- Two octagonal tubes must be joined end to end, in line and with their flats aligned, to make the turning mast of a push-along toy.
- Each tube is polypropylene, 18.2 mm across flats outside at its end. The bore is 15.4 mm across flats at the mouth and narrows by 0.5° a side.
- From each mouth, 25 mm of bore is free. The tube ends may stand up to 5 mm apart.
- Loads: 486 N·mm bending from a fingertip on top, 10 mN·m of torque, and a 2.4 N pull when the toy is lifted by its top.
- A child pushes it in and pulls it out by hand, with at most 50 N.
- 20,000 a year, from a straight-opening mould.

Fit governs here, not strength. A hollow octagonal plug with walls of about 1.1 mm has a section modulus near 160 mm³, so 486 N·mm causes only 3 MPa.

The piece is injection moulded in acetal as two plugs back to back, each 8.8 mm long. The octagon carries the torque. Plain flats have 0.2 mm of play at the mouth. Two opposite flats are crowned by 0.3 mm each, which makes 15.8 mm against the 15.4 mm bore: a grip of 0.4 mm. The tube springs oval and closes on the two flats square to those, so they swell by only 0.05 mm. A 0.3 mm lead-in helps a child start the joint.

Between the plugs, a 1.4 mm collar stops both tubes. It is 34 mm across flats, so it stands 7.9 mm proud of their flats, and the mould parts there. Each plug is cored out from its own end down to a 1.8 mm floor in the middle, and drafted by 1° outside.

The collar is that wide because a child can pull the piece out. With a collar flush with the tubes it could choke a small child: 19 mm long and 19.7 mm across corners, it would fit wholly inside the 31.7 mm test cylinder for small parts. At 34 mm the collar is 2.3 mm too wide to go in, whichever way it is turned.

The tubes fit that cylinder too: they are 34.6 mm long and 20 mm across corners, and beside its deep wall there is room for 57.1 - 20 = 37.1 mm. Their designer is asked for the same collar, 34 mm across flats, round the middle of every tube. Until the tubes have it, the toy can't go to children under three; it must be sold for three and over, with the small-parts warning on its pack.

The model, in FreeCAD:

```python
"""Coupler. Two hollow plugs back to back, with a collar that shows between the tubes."""

import math
import FreeCAD as App
import Part
from FreeCAD import Vector

FLATS = 8                  # of every plug and socket
DRAFT = 1                  # degrees, on the outside of the plugs and the collar
SEAT_DRAFT = 0.5           # degrees, in a plug's hollow; the tube's bore has the same, so its end, which gives most, is gripped hardest
PLAY = 0.2                 # across flats between plug and tube
GRIP = 0.4                 # across two opposite crowned flats, which spring the seated tube's end a little oval
CROWN = (PLAY + GRIP) / 2  # how far the middle of such a flat swells
CROSS_CROWN = 0.05         # on the two flats square to those: the oval tube closes on them
LEAD_IN = 0.3
COVE = 0.5                 # radius in inside corners
TUBE_BORE = 15.4           # across flats at the mouths
PLUG_AF = TUBE_BORE - PLAY         # at the stop
PLUG_LENGTH = 8.8
PLUG_WALL = 1.1            # at the rim of a hollow plug
FLUTE, FLUTE_DEPTH = 0.9, 0.35         # along each corner of a hollow plug
WEB = 1.8
COLLAR = 1.4
COLLAR_AF = 34             # across flats: too wide for the 31.7 mm small-parts cylinder


def taper(length, angle=SEAT_DRAFT):
    """How much narrower a drafted body gets over that length."""
    return 2 * length * math.tan(math.radians(angle))


def octagons(*rows, crowns=(0, 0)):
    """An octagonal section, a flat toward +x, at each (across flats, height); the flats toward x and toward y may be crowned."""
    sections, step = [], 360 / FLATS
    for across_flats, height in rows:
        x = across_flats / 2
        y = x * math.tan(math.radians(step / 2))
        points = []
        for k, crown in enumerate(2 * crowns):
            turn = App.Rotation(Vector(0, 0, 1), 2 * k * step)
            ridge = [Vector(x + crown * across_flats / rows[0][0], 0, height)] if crown else []
            points += [turn.multVec(point) for point in (Vector(x, -y, height), *ridge, Vector(x, y, height))]
        sections.append(Part.makePolygon(points + points[:1]))
    return sections


def plug_rows(across_flats, start, end, angle):
    """Rows of a plug that has that size at start and narrows to a lead-in at end."""
    tip = across_flats - taper(end - start, angle)
    return (across_flats, start), (tip + taper(LEAD_IN, angle), end - LEAD_IN), (tip - 2 * LEAD_IN, end)


def hollow_plug(stop):
    """An octagonal plug along +z that enters its tube up to stop; it stands on half a web."""
    end, root = stop + PLUG_LENGTH, PLUG_AF + taper(stop, DRAFT)
    bore = PLUG_AF - taper(PLUG_LENGTH, DRAFT) - 2 * PLUG_WALL
    floor = root / 2 / math.cos(math.pi / FLATS) - FLUTE_DEPTH
    plug = Part.makeLoft(octagons(*plug_rows(root, 0, end, DRAFT), crowns=(CROWN, CROSS_CROWN)), True, True)
    plug = plug.cut(Part.makeLoft(octagons((bore - taper(end), WEB / 2), (bore, end)), True, True))
    plug = plug.Solids[0]
    plug = plug.makeFillet(COVE, [e for e in plug.Edges if abs(e.CenterOfMass.z - WEB / 2) < 1e-4])
    # A shallow flute down each corner
    profile = [(floor, 0), (root, 0), (root, end), (floor - taper(end, DRAFT) / 2, end), (floor, 0)]
    flute = Part.Face(Part.makePolygon([Vector(x, -FLUTE / 2, z) for x, z in profile])).extrude(Vector(0, FLUTE, 0))
    for k in range(FLATS):
        plug = plug.cut(flute.rotated(Vector(0, 0, 0), Vector(0, 0, 1), (k + 0.5) * 360 / FLATS))
    return plug


plug = hollow_plug(COLLAR / 2)
collar = Part.makeLoft(octagons((COLLAR_AF, 0), (COLLAR_AF - taper(COLLAR / 2, DRAFT), COLLAR / 2)), True, True)
half = collar.fuse(plug).removeSplitter()
coupler = half.fuse(half.mirror(Vector(0, 0, 0), Vector(0, 0, 1))).removeSplitter()

result = coupler
Part.show(result)
```
